This sheet closes the first roof bay of a storage cabinet against dust and hands, and carries a lamp.

Measured from the front cross beam's middle and the cabinet's middle:
- All beams are 40 mm wide with level tops. Long beams run 790 mm to each side, with an 8 mm slot on top for M6 slot nuts.
- Cross beams lie at 0, 120 and 660 mm. The next roof panel starts at 661 mm.
- Joint screws, 13 mm across the head, block the long beams' slots at 40 and 620 mm, and the right one also at 445 mm.
- The lamp hangs below: 700 × 30 mm, 250 g, across the cabinet. Its two M4 threads are 640 mm apart, give or take 0.75 mm.
- The sheet lies above the side walls and must not stand out past them, 811 mm on each side.

One per cabinet, 300 a year.

Beams carry the sheet on all four sides, so flat 1.5 mm steel is enough. Over the widest gap, 500 mm, it sags about 1.6 mm under its own weight. It is cut by laser and powder coated, with no bend.

The panel is 1,620 mm wide and so ends flush with the long beams. It runs from 1 to 659 mm, which shares the cross beam with the next panel and leaves 2 mm between them.

Four 6.6 mm holes lie over the long beams' slots at 90 and 570 mm. Each is 50 mm from the nearest joint screw, so the slot nuts have room to turn.

The lamp hangs at 330 mm, clear of the cross beams. Its holes are 4.8 mm instead of the usual 4.5 mm for M4. Together they take up 0.8 mm of error in the lamp's pitch.

The part in FreeCAD (millimetres):

```python
"""Front roof panel."""

import FreeCAD as App
import Part
from FreeCAD import Vector

SIDES = (-1, 1)
CLEAR = {3: 3.4, 4: 4.5, 5: 5.5, 6: 6.6, 8: 9}  # ISO 273, medium
BAY = 960
UPRIGHT_Y = [625 + BAY * k for k in range(5)]
PROFILE = 40  # frame profile 40 x 40, slot 8
HALF = PROFILE / 2
POST_X = 790
FRONT_Y = 25
POST_Y = [FRONT_Y + PROFILE] + [y + HALF for y in UPRIGHT_Y]
ROOF_SEAM_Y = [FRONT_Y] + [y + PROFILE for y in POST_Y[1:]]
SKIN = 1.5
LAMP_HOLES = [(-320, 0), (320, 0)]
LAMP_SCREW_ROOM = 4.8  # ISO 273, coarse


def panel(u0, u1, v0, v1, thickness, radius):
    """A rectangle by its limits."""
    plate = Part.makeBox(u1 - u0, v1 - v0, thickness, Vector(u0, v0, 0))
    corners = [e for e in plate.Edges if e.BoundBox.ZLength > thickness / 2]
    return plate.makeFillet(radius, corners)


def drilled(shape, points, d, depth):
    return shape.cut([Part.makeCylinder(d / 2, depth, Vector(*p)) for p in points])


def roof_screws(length):
    return [(side * POST_X, y) for side in SIDES for y in (90, length - 90)]


length = ROOF_SEAM_Y[1] - ROOF_SEAM_Y[0]

roof = panel(-POST_X - HALF, POST_X + HALF, 1, length - 1, SKIN, 2)
roof = drilled(roof, [(x, y, 0) for x, y in roof_screws(length)], CLEAR[6], SKIN)
roof = drilled(roof, [(x, length / 2, 0) for x, _ in LAMP_HOLES], LAMP_SCREW_ROOM, SKIN)

result = roof
Part.show(result)
```
